Four separate arms meet at the centre of a racing quadcopter. One flat piece on top must clamp them and carry the circuit boards, so that an arm can be changed with the boards left standing. Make 2,000 a year; the shop can't cut carbon fibre.

Interfaces, in mm from the craft's centre:
- arm bolts, M3, from below at (±8.5, ±12.5) and (±18.3, ±21.8), with threads held in this piece; 4.2 mm press nuts are in stock;
- board screws, M3 countersunk, on a 30.5 square, standing up from this piece with heads directly over the arms;
- a capacitor's legs rise at (±2.5, 23.5), and its can begins at y = 26.

Full thrust lifts each arm against its outer bolt with 57 N.

A flat piece with a dozen holes needs no mould, so I rout it from 2.5 mm phenolic laminate. Eight 4.2 mm holes take the press nuts, which stay in the plate when the arm bolts come out.

The board screws enter from below. Their countersinks run 0.1 mm deeper than the heads, so the arms still lie flat against the plate. Between a countersink and the nearest nut hole about 1.7 mm of laminate remains.

The outline is four lobes of 4.5 mm radius round the outer bolts, joined by hollows of 12 mm radius. The rear hollow is needed: a straight edge between the lobes would lie at y = 26 and run into the capacitor's legs. With the hollow, the edge there is at y = 17. The other hollows and a 14 mm hole in the middle save mass.

The model, in FreeCAD:

```python
"""Clamp plate. Holds the arms' nuts and carries the stack on screws of its own."""

import math
import FreeCAD as App
import Part
from FreeCAD import Vector

ARM_ANGLE = 50  # from the cross axis
M3_CLEAR = 3.2
ARM_BOLTS = ((15, 1.5), (28.5, 0))  # along and across: an arm's own two bolts
CSK_D, CSK_SINK = 6.72, 0.1  # ISO 10642 M3, sunk just under the face
STACK = 30.5  # standard 30.5 square board pattern
CLAMP_T, CLAMP_WINDOW, CLAMP_LOBE = 2.5, 14, 4.5
PRESS_NUT_HOLE = 4.2
ROTORS = ((-1, -1, 1, 29, 31), (1, -1, -1, 16, 63), (1, 1, 1, 51, 42), (-1, 1, -1, 16, 24))
CORNERS = [rotor[:2] for rotor in ROTORS]
STACK_HOLES = [(side * STACK / 2, end * STACK / 2) for side, end in CORNERS]


def turned(x, y, angle):
    c, s = math.cos(math.radians(angle)), math.sin(math.radians(angle))
    return x * c - y * s, x * s + y * c


def on_arm(side, end, along, across=0):
    """Plan position of a point of the arm in that corner."""
    x, y = turned(along, across, ARM_ANGLE)
    return side * x, end * y


def belt(circles):
    """An outline drawn anticlockwise round circles (x, y, r; r < 0 is a hollow): for each, its arc's start, middle and end."""
    normals = []
    for (x0, y0, r0), (x1, y1, r1) in zip(circles, circles[1:] + circles[:1]):
        normals.append(math.atan2(y1 - y0, x1 - x0) - math.acos((r0 - r1) / math.hypot(x1 - x0, y1 - y0)))
    arcs = []
    for (x, y, r), a, b in zip(circles, normals[-1:] + normals[:-1], normals):
        sweep = math.copysign(math.copysign(1, r) * (b - a) % math.tau, r)
        arcs.append([Vector(x + r * math.cos(a + sweep * t), y + r * math.sin(a + sweep * t), 0) for t in (0, 0.5, 1)])
    return arcs


def belt_face(circles):
    arcs = belt(circles)
    edges = []
    for a, b in zip(arcs, arcs[1:] + arcs[:1]):
        edges.append(Part.Arc(*a).toShape())
        edges.append(Part.LineSegment(a[2], b[0]).toShape())
    return Part.Face(Part.Wire(edges))


BOLT_HOLES = [on_arm(*corner, *bolt) for corner in CORNERS for bolt in ARM_BOLTS]
CLAMP_OUTLINE = [circle for way in (1, -1) for circle in (
    (way * 28, 0, -12), (*on_arm(way, way, *ARM_BOLTS[1]), CLAMP_LOBE), (0, way * 29, -12), (*on_arm(-way, way, *ARM_BOLTS[1]), CLAMP_LOBE))]


def countersinks(places, z):
    """Seats of M3 countersunk heads in an underside at height z."""
    return [Part.makeCone(CSK_D / 2 + CSK_SINK, M3_CLEAR / 2, (CSK_D - M3_CLEAR) / 2 + CSK_SINK, Vector(x, y, z))
            for x, y in places]


plate = belt_face(CLAMP_OUTLINE).extrude(Vector(0, 0, CLAMP_T))
holes = [Part.makeCylinder(CLAMP_WINDOW / 2, CLAMP_T)]
holes += [Part.makeCylinder(PRESS_NUT_HOLE / 2, CLAMP_T, Vector(x, y, 0)) for x, y in BOLT_HOLES]
holes += [Part.makeCylinder(M3_CLEAR / 2, CLAMP_T, Vector(x, y, 0)) for x, y in STACK_HOLES]
plate = plate.cut(holes)
plate = plate.cut(countersinks(STACK_HOLES, 0))

result = plate.removeSplitter()
Part.show(result)
```
